This shaft turns at 4,500 rpm and passes 9.6 N m to a pinion, whose teeth push sideways with 1,170 N at -48. Stations run rearward from the motor's mounting face. The pinion's shank, 36 long, enters the front end at -41.5. After a 2 mm relief, 12 mm of it are 12.03 mm thick and press in the socket; the rest is 11.96 mm and loose, and its fork straddles a 3 mm cross pin at -21, which also holds a 19 mm bore collar from -24 to -18. An oil seal for 20 mm runs from -9.5 to -2.5. Then come a 20 mm bearing (1 to 15, with a circlip ahead), a keyed 24 mm rotor core between two rings (28 to 106), a keyed 20 mm brake hub (117 to 133), a 15 mm bearing (161 to 172), and a keyed 10 mm resolver (176.6 to 192.7) with an M10 x 0.75 nut. Yearly need: 4,000.

The bending moment peaks at the front bearing. In the 19.6 mm relief there the stress is about 86 MPa, which 42CrMo4 carries easily. The shaft is turned from bar; keyways and pin hole are milled, and seats and socket are ground.

The largest step, 28 mm, stands behind the front bearing. Diameters fall from it both ways, as far as the resolver's seat, so each ring, hub and bearing slides freely up to the start of its seat. The core and hub seats are 0.03 mm over their bores, and the keys back up the press. The resolver's seat is 0.01 mm under, so it can be changed by hand.

The seal land is induction hardened to 55 HRC against wear, and ground to 19.95 mm so that the 20 mm bearing passes without scoring it. The socket is 37.5 mm deep for the 36 mm shank. Shallow grooves beside the ground shoulders let the wheel run out.

The model, in FreeCAD:

```python
"""Shaft. z = 0 lies in the mounting face. The last 5 mm are threaded M10 x 0.75."""

import FreeCAD as App
import Part
from FreeCAD import Vector
import math

SEAT_PRESS = 0.03  # on the seats of pinion, rotor core and brake hub
LEAD_IN = 0.5
FRONT_BORE = 20
FRONT_W = 14
REAR_BORE = 15
REAR_W = 11
FRONT_BEARING_AT, REAR_BEARING_AT = 1, 161
CLIP_GROOVE_D = 19
CLIP_GROOVE_W = 1.3
SEAL_AT = -2.5
FLANGE_T = 11
PLATE_AT = FRONT_BEARING_AT + FRONT_W
HOUSING_L = 113
BRACKET_L = 54
BRACKET_AT = FLANGE_T + HOUSING_L
BACK_AT = BRACKET_AT + BRACKET_L
STATOR_AT = 32
SHEET_T = 0.35
SHEETS = 200
STACK = round(SHEETS * SHEET_T)
MAGNET_BORE = 42
GLUE_LINE = 0.15  # between the rotor core and the magnets round it: the core swells with heat, and the magnets don't
CORE_D, CORE_BORE = MAGNET_BORE - 2 * GLUE_LINE, 24
BALANCE_T = 4
CORE_KEY, HUB_KEY, RESOLVER_KEY = (8, 7, 40, 4, 3.3), (6, 6, 14, 3.5, 2.8), (3, 3, 10, 1.8, 1.4)  # DIN 6885 A: width, height, length, depth in shaft and hub
PINION_W = 13.5
PINION_AT = -55
SHANK_D = 12
SOCKET_DEPTH = 37.5
CENTRE_D, CENTRE_SINK, CENTRE_DEPTH = 2.5, 5.3, 5  # DIN 332 A
NECK_D, NECK_AT = 18.5, PINION_AT + PINION_W
COLLAR_D = 23
COLLAR_BORE = 19
COLLAR_W = 6
COLLAR_AT = -24
COLLAR_PLAY = 0.04  # the collar is turned and slid until the cross pin finds the shaft's hole
SEAL_LAND_D = 19.95  # the front bearing passes without scoring it
PIN_D = 3
PIN_AT = COLLAR_AT + COLLAR_W / 2
BRAKE_HUB_BORE, BRAKE_HUB_L, BRAKE_HUB_AT = 20, 16, 117
RESOLVER_L = 16.1
RESOLVER_BORE = 10
RESOLVER_SEAT = 1.4
RESOLVER_AT = BACK_AT - RESOLVER_SEAT
RESOLVER_PLAY = 0.01
NUT_AT = RESOLVER_AT + RESOLVER_L
NUT_T = 5
SHAFT_STEPS = {
    "neck": (NECK_D, COLLAR_AT),
    "collar seat": (COLLAR_BORE - COLLAR_PLAY, COLLAR_AT + COLLAR_W),
    "seal land": (SEAL_LAND_D, SEAL_AT),
    "front journal": (FRONT_BORE, PLATE_AT),
    "shoulder": (28, STATOR_AT - BALANCE_T),
    "core seat": (CORE_BORE + SEAT_PRESS, STATOR_AT + STACK + BALANCE_T + 1),
    "waist": (23, BRAKE_HUB_AT),
    "hub seat": (BRAKE_HUB_BORE + SEAT_PRESS, BRAKE_HUB_AT + BRAKE_HUB_L + 1),
    "rear shoulder": (19.5, REAR_BEARING_AT),
    "rear journal": (REAR_BORE, REAR_BEARING_AT + REAR_W),
    "resolver shoulder": (13.5, RESOLVER_AT),
    "resolver seat": (RESOLVER_BORE - RESOLVER_PLAY, NUT_AT - 1),
    "thread": (RESOLVER_BORE, NUT_AT + NUT_T + 0.5),
}
SHAFT_END_AT = SHAFT_STEPS["thread"][1]
SHAFT_CHAMFER, RELIEF_W, RELIEF_DEPTH, THREAD_RELIEF_D = 0.3, 2, 0.2, 8.8
SHAFT_GROOVES = [
    (FRONT_BEARING_AT - CLIP_GROOVE_W, CLIP_GROOVE_W, CLIP_GROOVE_D),
    (PLATE_AT - RELIEF_W, RELIEF_W, FRONT_BORE - 2 * RELIEF_DEPTH),
    (STATOR_AT - BALANCE_T, RELIEF_W / 2, CORE_BORE - 2 * RELIEF_DEPTH),
    (BRAKE_HUB_AT, RELIEF_W / 2, BRAKE_HUB_BORE - 2 * RELIEF_DEPTH),
    (REAR_BEARING_AT, RELIEF_W, REAR_BORE - 2 * RELIEF_DEPTH),
    (RESOLVER_AT, RELIEF_W / 2, RESOLVER_BORE - 2 * RELIEF_DEPTH),
    (NUT_AT - RELIEF_W + 0.3, RELIEF_W, THREAD_RELIEF_D),
]
CORE_KEY_AT, HUB_KEY_AT, RESOLVER_KEY_AT = STATOR_AT + STACK / 2, BRAKE_HUB_AT + BRAKE_HUB_L / 2 + 0.5, RESOLVER_AT + RESOLVER_L / 2 - 0.5
KEYWAYS = [(CORE_KEY, CORE_BORE, CORE_KEY_AT), (HUB_KEY, BRAKE_HUB_BORE, HUB_KEY_AT), (RESOLVER_KEY, RESOLVER_BORE, RESOLVER_KEY_AT)]


def section(points):
    """Half section through (r, z) points, for a revolve."""
    corners = [Vector(r, 0, z) for r, z in points]
    return Part.Face(Part.makePolygon(corners + corners[:1]))


def centre_hole(z, way):
    """Half section of a 60 degree centre hole in the end face at z; way is +1 or -1, into the metal."""
    cone = (CENTRE_SINK - CENTRE_D) / 2 * math.sqrt(3)
    point = CENTRE_D / 2 * math.tan(math.radians(20))
    return section([(0, z), (CENTRE_SINK / 2, z), (CENTRE_D / 2, z + way * cone), (CENTRE_D / 2, z + way * CENTRE_DEPTH), (0, z + way * (CENTRE_DEPTH + point))])


def shaft_outline():
    """(r, z) round the shaft from its front face to its rear face; a low step is a lead-in cone, a high one a chamfered shoulder."""
    steps, c = list(SHAFT_STEPS.values()), SHAFT_CHAMFER
    points = [(NECK_D / 2 - c, NECK_AT), (NECK_D / 2, NECK_AT + c)]
    for (d, z), (e, _) in zip(steps, steps[1:]):
        if abs(e - d) < 1.1:
            points += [(d / 2, z), (e / 2, z + 1)] if e > d else [(d / 2, z - 1), (e / 2, z)]
        elif e > d:
            points += [(d / 2, z), (e / 2 - c, z), (e / 2, z + c)]
        else:
            points += [(d / 2, z - c), (d / 2 - c, z), (e / 2, z)]
    return points + [(RESOLVER_BORE / 2, SHAFT_END_AT - 2 * c), (RESOLVER_BORE / 2 - 2 * c, SHAFT_END_AT)]


def keyway(width, length, depth, seat, middle):
    """Cutter for a round-ended keyway on the +x side of a seat, centred at z = middle."""
    x, r = seat / 2 - depth, width / 2
    low, high = middle - length / 2 + r, middle + length / 2 - r
    a, b, c, d = Vector(x, -r, low), Vector(x, -r, high), Vector(x, r, high), Vector(x, r, low)
    outline = Part.Wire([
        Part.LineSegment(a, b).toShape(),
        Part.Arc(b, Vector(x, 0, high + r), c).toShape(),
        Part.LineSegment(c, d).toShape(),
        Part.Arc(d, Vector(x, 0, low - r), a).toShape(),
    ])
    return Part.Face(outline).extrude(Vector(2 * depth, 0, 0))


origin, axis = Vector(0, 0, 0), Vector(0, 0, 1)
socket, bottom = SHANK_D / 2, NECK_AT + SOCKET_DEPTH
shaft = section([
    (0, bottom + socket * math.tan(math.radians(20))), (socket, bottom), (socket, NECK_AT + LEAD_IN), (socket + LEAD_IN, NECK_AT),
    *shaft_outline(), (0, SHAFT_END_AT),
]).revolve(origin, axis, 360)
shaft = shaft.cut(centre_hole(SHAFT_END_AT, -1).revolve(origin, axis, 360))
for start, width, diameter in SHAFT_GROOVES:
    base = Vector(0, 0, start)
    ring = Part.makeCylinder(CORE_D / 2, width, base).cut(Part.makeCylinder(diameter / 2, width, base))
    shaft = shaft.cut(ring)
for (width, _, length, depth, _), seat, middle in KEYWAYS:
    shaft = shaft.cut(keyway(width, length, depth, seat, middle))
shaft = shaft.cut(Part.makeCylinder(PIN_D / 2, COLLAR_D, Vector(-COLLAR_D / 2, 0, PIN_AT), Vector(1, 0, 0)))

result = shaft.removeSplitter()
Part.show(result)
```
